Design the undriven spindle in the tailstock of a crankshaft welding machine; 25 are needed each year. All positions run backward from the rear face of the slide plate that it carries. This plate has a 20 mm centre hole and four M10 countersunk screws on a 45 mm circle, at 45° to the line of its slide. Two bearing units of 40 mm bore have their inner rings at 36 to 85 mm and 363 to 412 mm. A counterweight arm follows, it and its keyway in line with the slide, with its bar at 482 and a hub 45 mm long in front of it; it weighs 55 kg, has to sit without play, passes 125 N m and must come off again. Ahead of the plate hang up to 1,500 N of work at 213 mm and 630 N of chuck and slide at about 80 mm. The spindle turns at up to 8 rpm.

The worst bending lies at the balls of the first bearing, 66 mm behind the plate: 1,500 N × 279 mm + 630 N × 146 mm = 510 N m. In 40 mm this is 81 MPa, which C45 bears without hardening.

The spindle is turned between chuck and tailstock. A 65 mm collar fills the space between plate and bearing, so it locates both, and gives room for four M10 threads round a 20 mm pilot. The shank is 39.98 for the bearings.

For the counterweight the last 45 mm taper at 1:10, turned to a ring gauge. An M12 thread in the end draws the hub on until no play is left, which a parallel seat could not do and still come apart. A 12 mm keyseat, 36 long, backs up the cone against the 125 N m. The spindle ends at 480 mm, 2 short of the bar, so the end screw pulls on the cone and not on the bar.

The part in FreeCAD (millimetres):

```python
"""Tail spindle. z = 0 is the rear face of the slide plate and z points toward the work, so positions behind the plate are negative."""

import math
import FreeCAD as App
import Part
from FreeCAD import Vector

PITCH = {3: 0.5, 4: 0.7, 5: 0.8, 6: 1, 8: 1.25, 10: 1.5, 12: 1.75, 14: 2, 16: 2}
SPINDLE_D, COLLAR_D, PILOT_D, PILOT_L, NOSE_CIRCLE = 40, 65, 20, 8, 45
FLANGE_H = 51.2
HEAD_X = 87
COLLAR_L = HEAD_X - FLANGE_H
TAIL_SPINDLE_L = 480
KEY_W = 12
KEY_DEPTH = 5
TAIL_KEY = (439, 475)
TAPER, TAPER_L, END_SCREW = 1 / 10, 45, (12, 50)  # the end screw draws the counterweight's hub onto the tail spindle's cone
RIGHT = Vector(1, 0, 0)
UP = Vector(0, 0, 1)
DOWN = Vector(0, 0, -1)


def circle(d, count, start=0):
    return [Vector(d / 2 * math.cos(a), d / 2 * math.sin(a), 0) for a in (math.radians(start + 360 * k / count) for k in range(count))]


def drilled(shape, d, depth, places, way):
    """Holes that start at the places and run the given way."""
    return shape.cut([Part.makeCylinder(d / 2, depth, place, way) for place in places])


def tapped(shape, d, depth, places, way=DOWN):
    """A blind thread, with three pitches of core hole under it."""
    shape = drilled(shape, d, depth, places, way)
    return drilled(shape, round(d - PITCH[d] + 0.001, 1), depth + 3 * PITCH[d], places, way)


def turned(*points):
    """A half section of (diameter, z) corners, revolved about z."""
    corners = [Vector(d / 2, 0, z) for d, z in points]
    half = Part.Face(Part.makePolygon(corners + corners[:1]))
    return half.revolve(Vector(0, 0, 0), UP, 360)


def keyseat(shape, w, floor, z0, z1):
    """A closed keyseat on the +x side of a shaft."""
    r = w / 2
    a, b = Vector(floor, -r, z0 + r), Vector(floor, -r, z1 - r)
    c, d = Vector(floor, r, z1 - r), Vector(floor, r, z0 + r)
    seat = Part.Wire([
        Part.LineSegment(a, b).toShape(),
        Part.Arc(b, Vector(floor, 0, z1), c).toShape(),
        Part.LineSegment(c, d).toShape(),
        Part.Arc(d, Vector(floor, 0, z0), a).toShape(),
    ])
    return shape.cut(Part.Face(seat).extrude(RIGHT * w))


SPINDLE_SEAT = SPINDLE_D - 0.02


def spindle(length, key, end):
    """end: the corners of its rear end."""
    pilot = PILOT_D - 0.02
    shaft = turned((0, -length), *end, (SPINDLE_SEAT, -COLLAR_L), (COLLAR_D - 2, -COLLAR_L), (COLLAR_D, 1 - COLLAR_L), (COLLAR_D, -1), (COLLAR_D - 2, 0), (pilot, 0), (pilot, PILOT_L - 1), (pilot - 2, PILOT_L), (0, PILOT_L))
    shaft = keyseat(shaft, KEY_W, SPINDLE_D / 2 - KEY_DEPTH, -key[1], -key[0])
    return tapped(shaft, 10, 19, circle(NOSE_CIRCLE, 4, 45))


def cone(z):
    """The diameter of the tail spindle's taper, this far from its end."""
    return SPINDLE_SEAT - TAPER * (TAPER_L - z)


end = -TAIL_SPINDLE_L
shaft = spindle(TAIL_SPINDLE_L, TAIL_KEY, [(cone(1) - 2, end), (cone(1), end + 1), (SPINDLE_SEAT, end + TAPER_L)])
shaft = tapped(shaft, END_SCREW[0], 28, [Vector(0, 0, end)], UP)

result = shaft
Part.show(result)
```
